Please design the piece that locks a drone's rotor arm to its clamp cap, so that the arm can neither slide out nor turn if the clamp's grip fails.

The arm is a carbon tube, 20 mm outside and 18 mm inside. The aluminium cap lies over it; its flat crown is 12.5 mm above the tube's axis and its bore has a radius of 10.05 mm. A 4.0 mm hole goes down through the crown, square to the axis, and the tube has a 4.1 mm hole in line with it.

The worst case is a turning moment of about 2.4 N m on the arm, which comes to 250 N at the tube's wall. Wires fill the tube, so nothing may reach more than 1 mm into its bore, and nothing may ever drop in among them. Expect vibration and some damp. Twenty are needed a year.

A short pin across the joint is enough: 250 N over a 4 mm section is 20 MPa in shear, and about 62 MPa on the tube's 1 mm wall.

The cap is only 2.45 mm thick at the crown, a short length for a press fit to be trusted alone over open wiring. So the pin has a head, 6 mm across and 1 mm thick. It is pressed in until the head lies on the crown, and then can't fall into the arm.

The shank is 4.03 mm, a 0.03 mm interference in the cap, and still enters the tube's 4.1 mm hole. It is 4.2 mm long, so it ends 0.7 mm inside the bore. With a 0.3 mm lead-in chamfer, its full diameter still covers the whole curved wall.

It is turned from 303 stainless bar in one chucking. That steel cuts cleanly and needs no coating here.

The model, in build123d:

```python
"""Arm dowel. It is pressed into the cap from above until its head lies on the crown, and so can't fall into the arm.

It is drawn upside down: z = 0 is the head's underside, and the shank runs up along Z to its tip.
"""

from build123d import *

UPWARD = (Align.CENTER, Align.CENTER, Align.MIN)
DOWNWARD = (Align.CENTER, Align.CENTER, Align.MAX)
DOWEL_D = 4
DOWEL_TIGHT = 0.03
DOWEL_LENGTH = 4.2
DOWEL_HEAD = (6, 1)
DOWEL_EDGE = 0.3
d = DOWEL_D + DOWEL_TIGHT
length = DOWEL_LENGTH
head = DOWEL_HEAD
edge = DOWEL_EDGE

with BuildPart() as pin:
    Cylinder(d / 2, length, align=UPWARD)
    chamfer(pin.edges().filter_by(GeomType.CIRCLE).sort_by(Axis.Z)[-1], edge)
    Cylinder(head[0] / 2, head[1], align=DOWNWARD)

result = pin.part
```
